This block closes the top of a gear pump and holds its three valves, inside a lubrication unit's oil tank. Positions (x, y) are mm from the drive gear's axis.

- Gears: 6.97 mm journals at (0, 0), running right through, and (-12.6, 0); delivery at (-6.3, 8.5).
- Housing below: 4 mm dowels at (-25.3, 0), (12.7, 0); M4 screws at (-21.3, ±12), (8.7, ±12).
- Carrier, 26 mm above the gear face: 35.96 mm register, M5 screws at ±(3.9, 22.2).
- Motor screws above, at (±23, ±23): a key must reach them.
- G1/8 unions from below: line (17, 35), return (9, 54).
- Check and relief balls: 7 mm, with springs of 4.2 and 50 N, opening at 3.4 and 25 bar.
- Vent piston: 5.995 mm, sealed by fit alone; pump pressure moves it, parting line from return.
- Behind the valves' springs: from +x an M12 x 1 cap (vent) and a G1/8 plug on a 1 mm ring (check), from -x an M12 x 1 adjuster (relief).

Pressure reaches 30 bar. 1,500 a year.

All three valves need the pump's pressure, so I put them in one milled block with straight drillings. It is cast iron, and the journals run directly in it.

A 5 mm gallery starts above the gears' delivery. It passes between the two ball seats and meets the end of the piston's bore, so it feeds all three valves. This gallery and a 2.5 mm link from line to piston are drilled from one side face, where 6 mm mouths take expander plugs.

The springs fix the seats: 4.2 N / 0.34 MPa = 12.4 mm2, a 4 mm seat, and 50 N / 2.5 MPa = 20 mm2, a 5 mm seat. The piston's 6 mm bore is honed, because 0.005 mm of play is its only seal.

The valves lie 17 mm above the gear face. The check ball's 8 mm room then clears the line union's 10.9 mm deep hole by 2 mm.

The gear face is ground flat. Two grooves in it free oil trapped between the teeth. Four 6 mm holes admit the key.

CAD program (build123d, mm):

```python
"""Valve block."""

from math import cos, radians, sin, sqrt, tan
from build123d import *

M4 = (4, 0.7)
M12_FINE = (12, 1)
G1_8 = (9.728, 0.907)
M5_CLEAR = 5.5
B14_CIRCLE = 65
B14_HOLES = [(B14_CIRCLE / 2 * cos(a), B14_CIRCLE / 2 * sin(a)) for a in map(radians, (45, 135, 225, 315))]
REGISTER_D = 36
MOUNT_SCREWS = [(22.5 * cos(a), 22.5 * sin(a)) for a in map(radians, (80, 260))]
MODULE = 1
TEETH = 12
SHIFT = 0.3
CENTRES = MODULE * (TEETH + 2 * SHIFT)
JOURNAL_BORE = 7
MESH_X, PORT_Y, PORT_D = -CENTRES / 2, 8.5, 5
TRAP_W, TRAP_DEPTH, TRAP_Y = 2.5, 1, 2.2
JOURNALS = [(0, 0), (-CENTRES, 0)]
PUMP_SCREWS = [(MESH_X + x, y) for x in (-15, 15) for y in (-12, 12)]
DOWELS = [(MESH_X + x, 0) for x in (-19, 19)]
DOWEL_D = 4
DOWEL_DEPTH = 8
PUMP_TAP = 12
G1_8_DEPTH = 9.5
STUD_L = 8
BLOCK_X, BLOCK_Y, BLOCK_H, BLOCK_R, RECESS_H, VALVE_Z, RISER_H, KEY_HOLE = (-36, 36), (-30, 66), 26, 3, 3, 17, 20, 6
PISTON_Y = 54
PISTON_BORE = 6
PISTON_BORE_END = -8
COLLAR_X = 19
LINK_X, LINK_END, VENT_X, CHANNEL_D, EXPANDER_D, EXPANDER_L = 8, 38, 9, 2.5, 6, 6.5
PISTON_LEAD = 0.3
CAP_TAP = 15.5
VENT_SPRING = {"wire": 0.6, "outer": 6.4, "active_coils": 8, "free_length": 25, "fitted_length": 20}  # 1.5 to 3.1 bar on the piston, 3.4 on the check ball
RELIEF_SPRING = {"wire": 1.2, "outer": 7.4, "active_coils": 8, "free_length": 21.5, "fitted_length": 17}  # 25 bar
BALLS_Y = 35
BALL_D = 7
BALL_ROOM = 8
SEAT_SLOPE = tan(radians(31)) / 2  # depth of the 118 degree seat for each mm across
CHECK_D, LINE_X, RING_T = 4, 17, 1
CHECK_SPRING_AT = BLOCK_X[1] + RING_T - STUD_L - VENT_SPRING["fitted_length"]
CHECK_BALL_AT = CHECK_SPRING_AT - sqrt(BALL_D**2 - (VENT_SPRING["outer"] - 2 * VENT_SPRING["wire"]) ** 2) / 2
CHECK_SEAT = CHECK_BALL_AT - sqrt(BALL_D**2 - CHECK_D**2) / 2
RELIEF_FACE, RELIEF_SEAT, SPILL_X, SPILL_D = -BLOCK_X[0], 11, -15.5, 4
RELIEF_BALL_AT = RELIEF_SEAT + sqrt(BALL_D**2 - PORT_D**2) / 2
RELIEF_SPRING_AT = RELIEF_BALL_AT + sqrt(BALL_D**2 - (RELIEF_SPRING["outer"] - 2 * RELIEF_SPRING["wire"]) ** 2) / 2
ADJUSTER_TAP = 12
ADJUSTER_POCKET = (8, 10)
ADJUSTER_AT, ADJUSTER_IN = RELIEF_SPRING_AT + RELIEF_SPRING["fitted_length"] - ADJUSTER_POCKET[1], 0.8  # so far in, its nose meets a step, at 30 bar
UP, CUT = (Align.CENTER, Align.CENTER, Align.MIN), Mode.SUBTRACT


def rod(d, z0, z1, mode=Mode.ADD):
    with Locations((0, 0, z0)):
        Cylinder(d / 2, z1 - z0, align=UP, mode=mode)


def tap_drill(thread):
    return round((thread[0] - thread[1]) * 20) / 20


def tapped(thread, depth):
    """A blind tapped hole, drilled 1.5 pitches deeper than its thread."""
    Hole(thread[0] / 2, depth)
    Hole(tap_drill(thread) / 2, depth + 1.5 * thread[1])


def facing(at, way):
    return Plane(at, z_dir=way).location


def seat_depth(face, seat, bore):
    """How deep a ball's room is drilled, so that the drill's point meets the bore at the seat."""
    return face - seat - (BALL_ROOM - bore) * SEAT_SLOPE


def ball_seat(face, seat, bore):  # the ball is struck once, to bed it
    Hole(BALL_ROOM / 2, seat_depth(face, seat, bore))
    with Locations((0, 0, seat - face - bore * SEAT_SLOPE)):
        Cone(0, BALL_ROOM / 2, BALL_ROOM * SEAT_SLOPE, align=UP, mode=CUT)


(x0, x1), (y0, y1), down = BLOCK_X, BLOCK_Y, (0, 0, -1)
with BuildPart() as block:
    with BuildSketch():
        with Locations(((x0 + x1) / 2, (y0 + y1) / 2)):
            RectangleRounded(x1 - x0, y1 - y0, BLOCK_R)
        with Locations(*JOURNALS):
            Circle(JOURNAL_BORE / 2, mode=CUT)
        with Locations(*MOUNT_SCREWS):
            Circle(M5_CLEAR / 2, mode=CUT)
        with Locations(*B14_HOLES):  # a key reaches the motor's screws through these
            Circle(KEY_HOLE / 2, mode=CUT)
    extrude(amount=BLOCK_H)
    rod(REGISTER_D, BLOCK_H - RECESS_H, BLOCK_H, CUT)
    with Locations(*DOWELS):
        Hole(DOWEL_D / 2, DOWEL_DEPTH)
    with Locations(*[facing((x, y, 0), down) for x, y in PUMP_SCREWS]):
        tapped(M4, PUMP_TAP)
    with BuildSketch():  # these grooves free the oil that the teeth trap in mesh
        with GridLocations(0, PORT_Y + TRAP_Y, 1, 2):
            with Locations((MESH_X, 0)):
                SlotCenterToCenter(PORT_Y - TRAP_Y, TRAP_W, rotation=90)
    extrude(amount=TRAP_DEPTH, mode=CUT)
    with Locations((MESH_X, PORT_Y)):  # riser from the gears
        Hole(PORT_D / 2, RISER_H)
    for x, d, end in ((MESH_X, PORT_D, PORT_Y), (LINK_X, CHANNEL_D, LINK_END)):  # the pump's gallery, and the link from line to vent valve
        with Locations(facing((x, y1, VALVE_Z), (0, 1, 0))):
            Hole(EXPANDER_D / 2, EXPANDER_L)
            Hole(d / 2, y1 - end)
    with Locations(facing((x0, BALLS_Y, VALVE_Z), (-1, 0, 0))):  # relief valve
        Hole(M12_FINE[0] / 2, ADJUSTER_TAP)
        Hole(tap_drill(M12_FINE) / 2, RELIEF_FACE - ADJUSTER_AT + ADJUSTER_IN)
        Hole(PORT_D / 2, MESH_X - x0)
        ball_seat(RELIEF_FACE, RELIEF_SEAT, PORT_D)
    with Locations((SPILL_X, BALLS_Y)):
        Hole(SPILL_D / 2, VALVE_Z)
    with Locations(facing((x1, BALLS_Y, VALVE_Z), (1, 0, 0))):  # check valve
        tapped(G1_8, G1_8_DEPTH)
        Hole(CHECK_D / 2, x1 - MESH_X)
        ball_seat(x1, CHECK_SEAT, CHECK_D)
    with Locations(facing((x1, PISTON_Y, VALVE_Z), (1, 0, 0))):  # vent valve
        tapped(M12_FINE, CAP_TAP)
        Hole(PISTON_BORE / 2, x1 - PISTON_BORE_END)
    with Locations(facing((COLLAR_X, PISTON_Y, VALVE_Z), (1, 0, 0))):  # lead-in for the piston's lands
        CounterSinkHole(PISTON_BORE / 2, PISTON_BORE / 2 + PISTON_LEAD, 1, 90)
    for x, y, d in ((LINE_X, BALLS_Y, CHECK_D), (VENT_X, PISTON_Y, CHANNEL_D)):  # line port, and return to the tank
        with Locations(facing((x, y, 0), down)):
            tapped(G1_8, G1_8_DEPTH)
            Hole(d / 2, VALVE_Z)

result = block.part
```
